Keeps an aluminium piston off the wall of its cylinder when the rod is loaded sideways.
- Bore it runs in: 12 mm, anodised aluminium, greased, up to 500 mm/s
- Seat on the piston: 10 mm across and 2.6 mm long, between two shoulders; one comes off for fitting
- Side load 18 N
- The piston may shift by no more than 0.06 mm a side, as the rod's bush would cock beyond that
- It must stay free from -20 to 80 °C
- It needn't seal
- 20,000 a year

Acetal runs well on anodised aluminium, but it grows about five times as much with heat. From 20 to 80 °C a closed ring of this size grows 0.08 mm across and the bore 0.02 mm. The difference, 0.06 mm, is more than the 0.05 mm of play, so it would jam. A 1 mm slit cures that: the ring lies on its seat, its length grows into the gap, and only its thin wall adds to the diameter.

It is 11.95 mm outside and 10 mm inside, which gives 0.025 mm of play a side. That play depends directly on the wall, so I turn the ring from rod in one chucking and slit it afterwards.

The width is 2.5 mm, 0.1 mm less than the seat. Between its small edge chamfers the 18 N makes about 0.7 MPa.

The model, in build123d:

```python
"""Guide ring. Slit, so that it lies on its seat and can grow with heat."""

from build123d import *

BORE = 12
GUIDE_OD, GUIDE_ID, GUIDE_W, GUIDE_GAP, GUIDE_BREAK = BORE - 0.05, 10, 2.5, 1, 0.15
UP = (Align.CENTER, Align.CENTER, Align.MIN)

with BuildPart() as ring:
    Cylinder(GUIDE_OD / 2, GUIDE_W, align=UP)
    chamfer(ring.edges().filter_by(GeomType.CIRCLE), GUIDE_BREAK)
    Hole(GUIDE_ID / 2)
    Box(GUIDE_OD, GUIDE_GAP, GUIDE_W, align=(Align.MIN, Align.CENTER, Align.MIN), mode=Mode.SUBTRACT)

result = ring.part
```
